Inside the robot's body, a tray of electronics stands above a steel deck on six equal supports. Design the support.

- Deck's top face to tray's underside: 244 mm. Both sheets are 3 mm thick, each with one 6.6 mm hole on the support's axis, and can be reached from outside the gap.
- Load: tray and upper body weigh about 25 kg on the six. Allow for one support taking half of it at 3 g, about 370 N.
- Room: a 32 mm square about the axis. Screw tips from the shell come close near the top.
- The harness must be tied to it at any height.

Dry, behind seals. We build 60 robots a year, so 360 pieces.

A stock 20 x 20 slotted profile in 6063-T6 does the job with two saw cuts and two threads. Its slots take cable clips at any height, and its 14 mm half-diagonal stays inside the room given.

It is cut to 244 mm. The solid core is 9 mm square, enough for an M6 thread in each end, 16 mm deep, so one screw through each sheet holds it and no feet or brackets are needed.

Strength isn't the issue. The section has about 219 mm², less 28 where it is tapped, so 370 N give 2 MPa. Square saw cuts matter more, because the tray's level depends on all six being equally long. Behind the seals it stays uncoated.

The part in build123d (millimetres):

```python
"""Post."""

from build123d import *

TUB_TOP = 275
DECK_T = 3
DECK_Z = TUB_TOP + DECK_T
POST = 20
POST_SLOT = (6, 1.8, 11, 5.5)
POST_THREAD = 16
TRAY_T = 3
TRAY_Z = 525
PITCH = {2: 0.4, 2.5: 0.45, 3: 0.5, 4: 0.7, 5: 0.8, 6: 1, 8: 1.25}
UP = (0, 0, 1)
DOWN = (0, 0, -1)
ON_END = (Align.CENTER, Align.CENTER, Align.MIN)
CUT = Mode.SUBTRACT


def facing(point, way, across=None):
    """A place whose z runs along way."""
    return Plane(point, x_dir=across, z_dir=way).location


def boss(points, way, d, length, mode=Mode.ADD):
    with Locations(*[facing(point, way) for point in points]):
        Cylinder(d / 2, length, align=ON_END, mode=mode)


def drill(points, way, d, depth):
    boss(points, way, d, depth, CUT)


def tap(points, way, d, depth):
    """Blind threads, with the tap drill's run beyond them."""
    drill(points, way, d, depth)
    drill(points, way, round(d - PITCH[d] + 0.01, 1), depth + 2 * PITCH[d])


def outline(points):
    """A flat face through (u, v) or, at a rounded corner, (u, v, radius)."""
    face = Face(Wire.make_polygon([point[:2] for point in points]))
    face = face if face.normal_at().Z > 0 else Face(Wire.make_polygon([point[:2] for point in points[::-1]]))
    for u, v, *radius in points:
        if radius and radius[0]:
            face = face.fillet_2d(radius[0], [face.vertices().sort_by_distance((u, v, 0))[0]])
    return face


def across_z(face, z0, z1, mode=Mode.ADD):
    return extrude(Plane.XY.offset(z0) * face, z1 - z0, dir=UP, mode=mode)


def post_section():
    mouth, lip, wide, deep = POST_SLOT
    side = [(POST / 2, -POST / 2), (POST / 2, -mouth / 2), (POST / 2 - lip, -mouth / 2), (POST / 2 - lip, -wide / 2), (POST / 2 - lip - 1.2, -wide / 2), (POST / 2 - deep, -mouth / 2),
            (POST / 2 - deep, mouth / 2), (POST / 2 - lip - 1.2, wide / 2), (POST / 2 - lip, wide / 2), (POST / 2 - lip, mouth / 2), (POST / 2, mouth / 2)]
    return [(x * c - y * s, x * s + y * c) for c, s in ((1, 0), (0, 1), (-1, 0), (0, -1)) for x, y in side]


POST_L = TRAY_Z - TRAY_T - DECK_Z

with BuildPart() as post:
    across_z(outline(post_section()), 0, POST_L)
    tap([(0, 0, 0)], UP, 6, POST_THREAD)
    tap([(0, 0, POST_L)], DOWN, 6, POST_THREAD)

result = post.part
```
